- Job: the low rail between the two right-hand legs of a stone saw's welded frame. It carries the switch cabinet and a water valve.
- Datum: rear face of the front leg, legs' centreline, cabinet seat level.
- The legs are 200 wide and their facing sides are 1,730 apart. The sill is welded to both.
- Cabinet: four M6 screws from above, at 150 and 1,270 from the datum, 10 inboard and 60 outboard of the centreline.
- Water valve: two M6 screws on the centreline at 1,585 and 1,675.
- A shelf for a hydraulic pack is welded to the outer side between 850 and 1,500. Its top edge is 25 below the seat.
- Load: cabinet about 1.1 kN, centred 105 outboard; pack about 0.35 kN, 220 outboard.
- The frame goes through a stress-relieving furnace. Later it stands in wet slurry.
- 120 a year.

The weight hangs outboard, so the sill has to resist twist as well as bending. A closed tube does both. I take S235 hollow section 200 x 100 x 6, laid flat. It is as wide as the legs, and its 100 mm side gives the pack's shelf 75 mm of height to be welded to.

With the whole 1.45 kN at mid-span the moment is 1,450 x 1.73 / 4 = 627 N m. On a section modulus of 115,000 mm3 that is 5 MPa, so strength is no concern. Nor is stiffness: with a second moment of 5,750,000 mm4 the sill sags 0.13 mm.

The tube is sawn square to 1,730. Six M6 threads go straight into the top wall, where 6 mm gives six turns. That is enough here, because the cabinet's weight lies only 5 mm beyond the sill's edge and the screws carry little. Nothing has to be reached from inside. The same six holes let the air out in the furnace. But all six are in the top wall, so with them alone water that creeps in past the screws would stay and rust the tube from inside. A 10 mm hole through the bottom wall, at mid-length on the centreline, drains it. The tube bends most there, but even three times the stress at the hole's edge is only 16 MPa.

CAD program (FreeCAD, mm):

```python
"""Cabinet sill.

The origin is on the legs' centreline at the front leg's rear face, 50 below the cabinet seat.
x points inboard, y up and z to the rear leg; FRONT, along -y, is therefore down on the fitted sill, and REAR is up.
"""

import FreeCAD as App
import Part
from FreeCAD import Vector

FRONT = Vector(0, -1, 0)
REAR = Vector(0, 1, 0)


def grid(dx, dy, x=0, y=0):
    """The corners of a rectangle about (x, y), anticlockwise."""
    return [(x + i * dx / 2, y + j * dy / 2) for i, j in ((-1, -1), (1, -1), (1, 1), (-1, 1))]


SIDE_X = 2275
LEG = (200, 250, 8)  # hollow sections: width, height, wall
SILL = (200, 100, 6)
VENT_D = 10  # the drain in the bottom wall
LEG_Y = (125, 2105)
BAY_Y = (LEG_Y[0] + LEG[1] / 2, LEG_Y[1] - LEG[1] / 2)
BAY = BAY_Y[1] - BAY_Y[0]
BASE_TOP = 375
CABINET_Y = (260, 1660)
CABINET_H = 555
CABINET_MID = (sum(CABINET_Y) / 2, BASE_TOP + CABINET_H / 2)
CABINET_BOLTS = grid(70, 1120, 2300, CABINET_MID[0])
WATER_VALVE_Y = 1880
WATER_VALVE_SCREWS = (-45, 45)


def rods(d, spots, length, way):
    return [Part.makeCylinder(d / 2, length, Vector(*spot), way) for spot in spots]


def drilled(shape, d, spots, depth, way):
    return shape.cut(rods(d, spots, depth, way))


def rounded_bar(w, h, r, length):
    """A solid bar along z with rounded corners."""
    bar = Part.makeBox(w, h, length, Vector(-w / 2, -h / 2, 0))
    return bar.makeFillet(r, [e for e in bar.Edges if e.BoundBox.ZLength > length / 2])


def tube(section, length):
    """A hollow section along z."""
    w, h, wall = section
    r = 2 * wall
    outer = rounded_bar(w, h, r, length)
    inner = rounded_bar(w - 2 * wall, h - 2 * wall, r - wall, length)
    return outer.cut(inner)


part = tube(SILL, BAY)
spots = [*CABINET_BOLTS, *[(SIDE_X, WATER_VALVE_Y + y) for y in WATER_VALVE_SCREWS]]
part = drilled(part, 6, [(SIDE_X - x, SILL[1] / 2, y - BAY_Y[0]) for x, y in spots], SILL[2], FRONT)
part = drilled(part, VENT_D, [(0, -SILL[1] / 2, BAY / 2)], SILL[2], REAR)

result = part
Part.show(result)
```
